Tightening a drill chuck by hand calls for a key that stands in a 6 mm hole, 5.6 mm deep, in a nose of 15 mm radius, and turns a 30-tooth bevel gear at least 2.5 times slower with 8 N·m on the key. Taking the chuck's axis as datum along the key, and the key's own axis for widths, the gear's teeth run out to 21.15 mm; at that rim their tips lie 6.9 mm and their roots 9.8 mm from the key's axis, with 20° flanks, and a sleeve of 21.25 mm radius starts 10.9 mm to the side. The key is turned by a 5.9 mm cross handle with a 6.1 mm middle, which needs finger room above the sleeve; 100,000 a year, used among swarf.

Eleven teeth against 30 give a ratio of 2.73. The teeth and pilot must be hard and the shank tough, so the key is cold headed in 16MnCr5, milled and case-hardened.

The pilot is 5.9 mm across and 4.6 mm long, 1 mm less than the hole's depth. A 9 mm shoulder stands on the nose and sets the mesh. The hole's 118° drill point goes 3 × tan 31° = 1.8 mm deeper, but only in the middle: a 5.6 mm pilot would have just 0.2 mm under its edge, and swarf packed there would hold the shoulder off the nose and the teeth partly out of mesh. The shorter pilot leaves swarf at least 1 mm all over, and 2.8 mm in the middle.

The pinion widens from 14 mm to 18.6 mm, following the gear's taper, and clears the gear's roots by 0.5 mm. Its gaps run out at both ends, so one form cutter can pass straight through. The tooth flanks are arched, to meet the gear's at about 20°.

The shank is 10 mm across, which leaves 2 mm of wall on each side of the 6 mm cross hole. That hole is 50 mm from the chuck's axis, so fingers have about 25 mm between handle and sleeve.

The model, in FreeCAD:

```python
"""Key."""

import FreeCAD as App
import Part
from FreeCAD import Vector

EDGE = 0.3
LEAD_IN = 0.5
NOSE_D = 30
KEY_HOLE_DEPTH = 5.6
PILOT_D, PILOT_L, SHOULDER_D = 5.9, KEY_HOLE_DEPTH - 1, 9  # the pilot ends short of the hole's bottom, to leave room for swarf
TOE_D, TOE_Z, HEEL_D, HEEL_Z, HEEL_W, BACK_Z = 14, 16, 18.6, 21, 1.5, 25
PINION_TEETH, ROOT_ANGLE, TOOTH_TAPER, ROOT_DROP = 11, 18, 4.5, 0.5  # the root lines meet this far under the cone's apex
ROOT_W, FLANK_R = 1, 5
SHANK_D, KEY_END_Z, END_R = 10, 58, 1
HANDLE_HOLE_D, HANDLE_Z = 6, 50
SEAM_ANGLE = 110  # puts the seam of the revolved faces in a gap between teeth
X, Y, Z = Vector(1, 0, 0), Vector(0, 1, 0), Vector(0, 0, 1)
ROOT_LINES = [App.Placement(Vector(), App.Rotation(Y, ROOT_ANGLE))
              * App.Placement(Vector(-ROOT_DROP, 0, 0), App.Rotation(X, side * TOOTH_TAPER)) for side in (1, -1)]  # either side of a key's tooth
PINION = [(0, NOSE_D / 2 - PILOT_L), (PILOT_D / 2 - EDGE, NOSE_D / 2 - PILOT_L), (PILOT_D / 2, NOSE_D / 2 - PILOT_L + EDGE), (PILOT_D / 2, NOSE_D / 2 - EDGE),
          (PILOT_D / 2 + EDGE, NOSE_D / 2), (SHOULDER_D / 2, NOSE_D / 2), (TOE_D / 2, TOE_Z), (HEEL_D / 2, HEEL_Z), (HEEL_D / 2, HEEL_Z + HEEL_W)]
SHANK = [(SHANK_D / 2, BACK_Z), (SHANK_D / 2, KEY_END_Z - END_R), (SHANK_D / 2 - END_R, KEY_END_Z), (0, KEY_END_Z)]

flank_y = ROOT_W / 2 + FLANK_R
flute = Part.makeBox(FLANK_R - LEAD_IN, 2 * flank_y, HEEL_D, Vector(0, -flank_y, NOSE_D / 2))
for y in (-flank_y, flank_y):
    flute = flute.cut(Part.makeCylinder(FLANK_R, HEEL_D, Vector(0, y, NOSE_D / 2)))

points = [Vector(x, 0, z) for x, z in PINION + SHANK]
profile = Part.Face(Part.makePolygon(points + [points[0]]))
key = profile.revolve(Vector(), Z, 360).rotated(Vector(), Z, SEAM_ANGLE)
for line in ROOT_LINES:
    for i in range(PINION_TEETH):
        turn = App.Placement(Vector(), App.Rotation(Z, i * 360 / PINION_TEETH))
        key = key.cut(flute.transformed((turn * line).toMatrix()))
key = key.cut(Part.makeCylinder(HANDLE_HOLE_D / 2, 2 * SHANK_D, Vector(-SHANK_D, 0, HANDLE_Z), X))

result = key
Part.show(result)
```
